This is the floor of a vacuum furnace for silicon, with 1 bar of air below it, radiant heat above, and cooling water at 4 bar. Measured from the furnace's axis, it carries a barrel of 1,600 mm bore, whose flange has a 1,624 mm recess 5.5 mm deep and eight M20 screws on 1,760 mm, and it rests on a frame with eight M20 threads on 1,880 mm, 8° either side of each diagonal. Through it pass a shaft (130 mm hole, six M10 on 255), four insulated electrodes (80 mm holes at x 0, y ±280 and ±585) and two ISO-F 160 exhausts at x ±320, y 460. Below hang a drive stand on M16 screws at x −455 and −240, y ±230, and four M10 insulators at x 370, y ±280 and x 368, y ±624. We need 300 a year.

Everything that enters the furnace from below meets in this plate, so it must stay flat, tight and cool. It is turned from a forged 316L disc, 1,950 mm across, then milled and gun-drilled. The rim is 45 mm thick and a 1,500 mm boss makes the middle 65 mm. As a plain disc under 1 bar that gives 1.24 × 0.1 × 825² / 65² = 20 MPa, before the holes raise it. The boss also gives the blind M10 threads depth: they end 8 mm below the water ways.

Six 19 mm ways cross two others like a ladder. Water enters and leaves at opposite corners, so the four inner rungs give paths of equal length. Plugs close the drilled ends at the rim. A spigot of 1,623 mm centres the barrel, and a groove takes a 10 mm O-ring outside it. Each electrode hole has its own groove for a 5 mm ring.

CAD program (build123d, mm):

```python
"""Base plate."""

from math import cos, radians, sin, sqrt
from build123d import *

def polar(radius, angle, z=0):
    return Vector(radius * cos(radians(angle)), radius * sin(radians(angle)), z)


def circle(diameter, count, z=0, start=0):
    """Points evenly spaced on a pitch circle."""
    return [polar(diameter / 2, start + 360 * k / count, z) for k in range(count)]


def grid(xs, ys, zs):
    return [Vector(x, y, z) for x in xs for y in ys for z in zs]


def both(half, middle=0):
    return (middle - half, middle + half)


X, Y, Z = Vector(1, 0, 0), Vector(0, 1, 0), Vector(0, 0, 1)
ORIGIN = (0, 0, 0)
CUT = Mode.SUBTRACT
PITCH = {4: 0.7, 5: 0.8, 6: 1, 8: 1.25, 10: 1.5, 12: 1.75, 16: 2, 20: 2.5, 24: 3}
CLEAR = {4: 4.5, 5: 5.5, 6: 6.6, 8: 9, 10: 11, 12: 13.5, 16: 17.5, 20: 22, 24: 26}
G12 = (20.96, 1.814)
G34 = (26.44, 1.814)
SQUEEZE, GROOVE_WIDTH = 0.25, 1.3  # of every O-ring's cord
FRAME_TOP = 2000
BED_BOLTS = [polar(940, angle) for angle in both(8, 45)]  # at one corner of the frame, repeated at all four
BARREL_BORE = 1600
SPIGOT_D, SPIGOT_H, BARREL_SEAL = 1623, 5, (1650, 10)
BED_D, BED_T, BED_BOSS_D, BED_BOSS_T = 1950, 45, 1500, 20
BED_UNDER = FRAME_TOP - BED_BOSS_T
BARREL_BOLTS = circle(1760, 8)
BED_WAYS_Y, BED_WAYS_X, BED_WAY_Z, BED_PLUG_R = (-650, -345, -150, 150, 345, 650), both(480), 22, 955  # water passages
SHAFT_HOLE = 130
SHAFT_BOLTS = circle(255, 6, start=30)
STAND_BOLTS = grid((-455, -240), both(230), [0])
SIDE_POLES, BOTTOM_POLES = grid([0], both(585), [0]), grid([0], both(280), [0])
POLES = SIDE_POLES + BOTTOM_POLES
POLE_HOLE = 80
POLE_SEAL = (88, 5)
BUS_Z = 1895
BUS_ANGLES = (-6, 6, 0, 0)
BUS_STAY = X * 370
BED_PORTS, BED_EYES = [Vector(x, side * 533, -BED_BOSS_T) for x, side in zip(BED_WAYS_X, (-1, 1))], circle(1880, 4)
EXHAUST_Y = 460
EXHAUST_PORTS = grid(both(320), [EXHAUST_Y], [0])
ISO160 = (225, 153, 200, 8)  # ISO-F flange: outside, recess, bolt circle, holes


def aim(at, way, x_way=None):
    """The place whose z axis points along way."""
    return Location(Plane(origin=at, x_dir=x_way or (Y if abs(way.X) > 0.999 else X if abs(way.X) < 1e-9 else Z.cross(way)), z_dir=way))


def spots(points, way=Z, on=Location()):
    return [on * aim(p, way) for p in points]


def point(place, at=ORIGIN):
    return (place * Pos(at)).position


def outline(corners, plane=Plane.XY):
    """A sketch through corners (u, v), or (u, v, radius) where they are rounded."""
    with BuildSketch(plane) as sketch:
        Polygon(*[corner[:2] for corner in corners], align=None)
        for u, v, *radius in corners:
            if radius and radius[0]:
                fillet(sketch.vertices().sort_by_distance((u, v, 0))[0], radius[0])
    return sketch.sketch


def half_section(corners):
    """A sketch of (radius, z) corners, to revolve about z."""
    return outline(corners, Plane.XZ)


def annulus(outside, bore=0, z=0):
    with BuildSketch(Plane.XY.offset(z)) as sketch:
        Circle(outside / 2)
        if bore:
            Circle(bore / 2, mode=CUT)
    return sketch.sketch


def boss(points, way, diameter, length, mode=Mode.ADD):
    with Locations(*spots(points, way)):
        Cylinder(diameter / 2, length, align=(Align.CENTER, Align.CENTER, Align.MIN), mode=mode)


def drill(points, way, diameter, depth):
    boss(points, way, diameter, depth, CUT)


def tap(points, way, size, depth, pitch=None):
    """Blind threads, drilled three pitches deeper."""
    pitch = pitch or PITCH[size]
    drill(points, way, size, depth)
    drill(points, way, round(size - pitch, 1), depth + 3 * pitch)


def groove(seal, face):
    """The groove for an O-ring (bore, cord) in the face whose z axis points outward. The ring lies on its inner wall, as vacuum within it asks. Round an electrode the air is within, and may push the ring to the outer wall, where it is still squeezed."""
    bore, cord = seal
    extrude(face * annulus(bore + 2 * GROOVE_WIDTH * cord, bore), -cord * (1 - SQUEEZE), mode=CUT)


def iso_bolts(size, z=0):
    return circle(size[2], size[3], z, 180 / size[3])


BED_WAYS = [(Vector(x := round(sqrt(BED_PLUG_R**2 - y**2)), y, BED_WAY_Z), -X, x + BED_WAYS_X[1] + 15) for y in BED_WAYS_Y] + [
    (Vector(x, y := round(sqrt(BED_PLUG_R**2 - x**2)), BED_WAY_Z), -Y, y + BED_WAYS_Y[-1] + 15) for x in BED_WAYS_X]
BUS_BARS = [Pos(p + Z * BUS_Z) * Rot(0, 0, angle) for p, angle in zip(POLES, BUS_ANGLES)]
BED_STAYS = [point(bar, BUS_STAY + Z * (BED_UNDER - BUS_Z - FRAME_TOP)) for bar in BUS_BARS]

with BuildPart() as piece:
    revolve(half_section([(SHAFT_HOLE / 2, -BED_BOSS_T), (BED_BOSS_D / 2, -BED_BOSS_T), (BED_BOSS_D / 2, 0), (BED_D / 2, 0), (BED_D / 2, BED_T),
                          (SPIGOT_D / 2, BED_T), (SPIGOT_D / 2, BED_T + SPIGOT_H), (BARREL_BORE / 2, BED_T + SPIGOT_H), (BARREL_BORE / 2, BED_T),
                          (SHAFT_HOLE / 2, BED_T)]), Axis.Z)
    groove(BARREL_SEAL, Pos(0, 0, BED_T))
    for pole in POLES:
        groove(POLE_SEAL, Pos(pole + Z * BED_T))
    drill([p.rotate(Axis.Z, 90 * k) for k in range(4) for p in BED_BOLTS], Z, CLEAR[20], BED_T)
    tap([p + Z * BED_T for p in BARREL_BOLTS], -Z, 20, 29)
    under = -Z * BED_BOSS_T
    drill([p + under for p in POLES], Z, POLE_HOLE, BED_T + BED_BOSS_T)
    drill([p + under for p in EXHAUST_PORTS], Z, ISO160[1], BED_T + BED_BOSS_T)  # ISO-F 160 ports
    tap([p + q for p in EXHAUST_PORTS for q in iso_bolts(ISO160, -BED_BOSS_T)] + [p + under for p in SHAFT_BOLTS], Z, 10, 20)
    tap([p + under for p in STAND_BOLTS], Z, 16, 28)
    tap(BED_STAYS, Z, 10, 20)
    for mouth, way, depth in BED_WAYS:
        drill([mouth], way, 19, depth)
        drill([mouth], way, G12[0], 16)
        drill([mouth], -way, 26, 50)
    drill(BED_PORTS, Z, 18, BED_BOSS_T + BED_WAY_Z)
    tap(BED_PORTS, Z, G34[0], 18, G34[1])  # water in and out, G3/4
    drill(BED_EYES, Z, 24, BED_T)  # for eye bolts

result = piece.part
```
